At the front of the welding torch, one part must pass 300 A from the neck's conductor to the contact tip, guide the wire liner and let the gas out. z = 0 is the conductor's faced end, toward the arc. The conductor is copper, threaded M10 x 1 outside for 12 mm up to that end, with a 6 mm bore that brings both the gas and a 4 mm liner. A ceramic tube round it ends at z = −10.5. The contact tip has an M6 thread 7 mm long and seats at z = 21. A ceramic gas diffuser, 9.1 mm bore and 7 mm long, sits from z = 9 to 16 and must get its gas from behind. The nozzle round everything has a 15 mm bore, which narrows from z = 15.7 to 11 mm at z = 22, and must not be touched. Tips are changed hot, with spanners. 400 a year.

Threads at both ends on one axis make this a turned part. C360 brass cuts clean threads and carries the current. I don't want 300 A to depend on thread flanks, so the body screws on until its floor bears on the conductor's end, at about 30 mm² or 10 A/mm². For that the M10 thread is relieved over its last 3 mm, and the rear rim stops 0.5 mm short of the ceramic.

The body is 31 mm long and 12.5 mm across at the rear, 1.25 mm clear of the nozzle. Its bore starts at 6.2 mm and narrows to 5 mm over 6 mm, which leads the liner in. Two 2 mm cross holes at z = 5.5 make four gas outlets just behind the diffuser. Flats 10 mm across take a spanner while the tip is turned. The 9 mm nose carries the diffuser and has an M6 thread 8 mm deep.

The part in build123d (millimetres):

```python
"""Tip body. z runs toward the arc; the conductor's faced end, the brief's z = 0, lies at z = 50 here."""

from collections import namedtuple
from build123d import *

X = Vector(1, 0, 0)
Y = Vector(0, 1, 0)
UP = (Align.CENTER, Align.CENTER, Align.MIN)
LEAD_IN, EDGE = 0.5, 0.3  # chamfers of seats and of turned edges
PITCH = {2.5: 0.45, 3: 0.5, 4: 0.7, 5: 0.8, 6: 1}
Holes = namedtuple("Holes", "face spots d depth kind fine", defaults=("drill", None))


def facing(origin, out, x=None):
    """A place whose z points out of a face."""
    return Plane(origin, x_dir=x or (Y if abs(Vector(out).X) > 0.9 else X), z_dir=out).location


WIRE_WAY = 6
CONDUCTOR_D = 10
TIP_BODY_L = 71


def section(points):
    """A half section for a revolve about z, from (diameter, z) corners."""
    return Face(Wire.make_polygon([(d / 2, 0, z) for d, z in points]))


def broken(points, size=EDGE):
    """The same corners with a chamfer on each square outside one; a corner may name its own size as a third number."""
    points = [p for p, q in zip(points, points[1:] + points[:1]) if p[:2] != q[:2]]
    corners = [Vector(p[0] / 2, p[1]) for p in points]
    sense = sum(a.cross(b).Z for a, b in zip(corners, corners[1:] + corners[:1]))
    out = []
    for k, p in enumerate(corners):
        a, b, cut = corners[k - 1] - p, corners[(k + 1) % len(corners)] - p, (*points[k], size)[2]
        if cut and p.X > 0 and abs(a.dot(b)) < 1e-6 and b.cross(a).Z * sense > 0 and min(a.length, b.length) > 2.4 * cut:
            out += [(2 * q.X, q.Y) for q in (p + a.normalized() * cut, p + b.normalized() * cut)]
        else:
            out.append(points[k][:2])
    return out


def drilled(h):
    """Diameter and depth that the drill leaves."""
    if h.kind.startswith("tap"):
        pitch = h.fine or PITCH[h.d]
        return h.d - pitch, h.depth + 3.5 * pitch * (h.kind == "tap")
    return (h.d - 0.2, h.depth + 1.5) if h.kind == "ream" else (h.d, h.depth)


def holes(*sets):
    """The room that sets of holes take; threads are plain, at their major diameter."""
    cutters = []
    for h in sets:
        d, depth = drilled(h)
        foot = [(d, -h.depth), (d, -depth), (0, -depth - 0.18 * d)] if h.kind in ("tap", "ream") else [(0, -h.depth)]
        one = Solid.revolve(section([(0, 0), (h.d, 0), (h.d, -h.depth), *foot]), 360, Axis.Z)
        cutters += [h.face * Pos(x, y) * one for x, y in h.spots]
    return cutters


def seat(s):
    """The room of a stepped seat, with a lead-in at each step."""
    corners, z = [(0, 1), (s.steps[0][0] + 2 * LEAD_IN, 1)], 0
    for d, depth in s.steps:
        corners += [(d + 2 * LEAD_IN, z), (d, z - LEAD_IN), (d, -depth)]
        z = -depth
    return s.face * Solid.revolve(section(corners + [(0, z)]), 360, Axis.Z)


def machine(seats=(), sets=()):
    """Cuts seats and holes into the part that is being built."""
    for s in seats:
        add(seat(s), mode=Mode.SUBTRACT)
    for h in sets:
        add(holes(h), mode=Mode.SUBTRACT)


def turned(profile, *sets):
    with BuildPart() as piece:
        revolve(section(profile), Axis.Z)
        machine(sets=sets)
    return piece.part


BODY_D = 12.5
BODY_AT = 40
BODY_THREAD_L = 7
BODY_RELIEF = 3
CONDUCTOR_END = BODY_AT + BODY_THREAD_L + BODY_RELIEF
TIP_NOSE, TIP_THREAD, BODY_FLATS, DIFFUSER_AT, FLATS_AT = 9, 8, 10, 59, CONDUCTOR_END + 2
FUNNEL = [(WIRE_WAY + 0.2, CONDUCTOR_END), (5, CONDUCTOR_END + 6)]  # it leads the liner in
RELIEF_D, RELIEF_AT = CONDUCTOR_D + 0.2, BODY_AT + BODY_THREAD_L
TIP_BODY = broken([(CONDUCTOR_D, BODY_AT, 0), (BODY_D, BODY_AT), (BODY_D, FLATS_AT), (BODY_FLATS + 1, FLATS_AT), (BODY_FLATS + 1, DIFFUSER_AT), (TIP_NOSE, DIFFUSER_AT), (TIP_NOSE, TIP_BODY_L), (6, TIP_BODY_L, 0),
                   (6, TIP_BODY_L - TIP_THREAD, 0), (5, TIP_BODY_L - TIP_THREAD, 0), *FUNNEL[::-1], (RELIEF_D, CONDUCTOR_END), (RELIEF_D, RELIEF_AT), (CONDUCTOR_D, RELIEF_AT)])
GAS_HOLES = [Holes(Rot(0, 0, turn) * facing((BODY_FLATS / 2 + 0.5, 0, DIFFUSER_AT - 3.5), X), [(0, 0)], 2, BODY_FLATS + 1) for turn in (0, 90)]

with BuildPart() as body:
    add(turned(TIP_BODY, *GAS_HOLES))
    with Locations(*[(side * BODY_FLATS, 0, FLATS_AT) for side in (-1, 1)]):  # flats for a spanner
        Box(BODY_FLATS, 2 * BODY_FLATS, DIFFUSER_AT - FLATS_AT, align=UP, mode=Mode.SUBTRACT)

result = body.part
```
